- Holds a sensor head with a warning light above a queue, behind the seat of a self-driving wheelchair.
- Datum: the foot's centre, on a 68 × 58 mm flange with a 26 mm hole. The foot's axis leans back 15.5°.
- The head's underside is centred 853 mm along that axis and 145 mm forward of it, tilted 11.5° forward from it.
- The head slides on with a 40.8 mm bore, 116 mm long. Its 14 mm cable openings are 30 mm up on both sides, and 98 mm up in front; a camera lead enters in front at about 70 mm.
- Two 4.2 mm thread-forming screws enter from behind, 90 and 106 mm up.
- Five leads, up to 4 mm thick, run down to the foot.
- Load: a grab of 150 N, 480 mm above the foot.
- 50 a year.

The leads must be out of reach, so the mast is a tube: 40 × 1.5 mm in S235, which slides into the head and leaves a 37 mm bore. The grab gives 72 N m at the foot, and 72,000 / 1,683 = 43 MPa.

The foot leans with the chair's back, but the head should stand nearly upright. One bend of 11.5°, centred 142 mm up, brings the tube from one axis to the other. Its radius is 160 mm, four diameters, made on a mandrel so the thin wall stays round and the leads draw through. Above the bend the tube runs straight for the head and ends 32 mm above it.

The cable holes are 18 mm, against the head's 14 mm openings, so the leads bear on the head and not on a steel edge. Two 3.3 mm pilot holes at the back take the screws. All the holes are in the head, above the grab, where the tube carries little.

The model, in CadQuery:

```python
"""Mast."""

import math
import cadquery as cq

SIDES = (1, -1)
PILOT = {3.5: 2.7, 4.2: 3.3}  # for thread-forming screws


def tan(degrees):
    return math.tan(math.radians(degrees))


MAST_D, MAST_WALL, MAST_KNEE, MAST_BEND, MAST_BEND_R, MAST_RISE = 40, 1.5, 142, 11.5, 160, 874
HEAD_AT = 726
HEAD_NOSE = [(-30, 0), (-62, 0), (-90, 60), (-40, 79), (-30, 79)]  # y and z
HEAD_CAMERA_Z = 41
HEAD_CAMERA_DIP = 25
COLLAR_D = 54
COLLAR_SCREWS = (90, 106)
HEAD_CABLE_Z = 30
RIDER_CAMERA, RIDER_CAMERA_Y, RIDER_CAMERA_Z = (28, 12, 24), -40, 98
CAMERA_D = 25

# y and z
HEAD_CAMERA = (
    HEAD_NOSE[1][0] - HEAD_CAMERA_Z * tan(HEAD_CAMERA_DIP) + CAMERA_D * math.cos(math.radians(HEAD_CAMERA_DIP)),
    HEAD_CAMERA_Z + CAMERA_D * math.sin(math.radians(HEAD_CAMERA_DIP)),
)
CAMERA_WAY_Z = round(HEAD_CAMERA[1] - (HEAD_CAMERA[0] + MAST_D / 2) * tan(HEAD_CAMERA_DIP))


def above_knee(length):
    """y and z of a point on the leaning upper part's axis."""
    bend = math.radians(MAST_BEND)
    return -length * math.sin(bend), MAST_KNEE + length * math.cos(bend)


bend_start = MAST_BEND_R * tan(MAST_BEND / 2)
path = (
    cq.Workplane("YZ")
    .moveTo(0, 0)
    .lineTo(0, MAST_KNEE - bend_start)
    .tangentArcPoint(above_knee(bend_start), relative=False)
    .lineTo(*above_knee(MAST_RISE))
)
mast = cq.Workplane("XY").circle(MAST_D / 2).circle(MAST_D / 2 - MAST_WALL).sweep(path)

# holes, drawn upright from the foot of the head
holes = (
    cq.Workplane("XZ", origin=(0, COLLAR_D / 2, 0))
    .pushPoints([(0, z) for z in COLLAR_SCREWS])
    .circle(PILOT[4.2] / 2)
    .extrude(12)
)
for s in SIDES:
    holes = holes.union(
        cq.Workplane("YZ", origin=(s * COLLAR_D / 2, 0, HEAD_CABLE_Z)).circle((14 + 4) / 2).extrude(-s * 12)
    )
holes = holes.union(
    cq.Workplane("XZ", origin=(0, RIDER_CAMERA_Y + RIDER_CAMERA[1] - 1, RIDER_CAMERA_Z))
    .circle((14 + 4) / 2)
    .extrude(-14)
)
holes = holes.union(
    cq.Workplane("XZ", origin=(0, -COLLAR_D / 2, CAMERA_WAY_Z)).circle(18 / 2).extrude(-12)
)

holes = (
    holes.translate((0, 0, HEAD_AT))
    .rotate((0, 0, 0), (1, 0, 0), MAST_BEND)
    .translate((0, 0, MAST_KNEE))
)

result = mast.cut(holes)
```
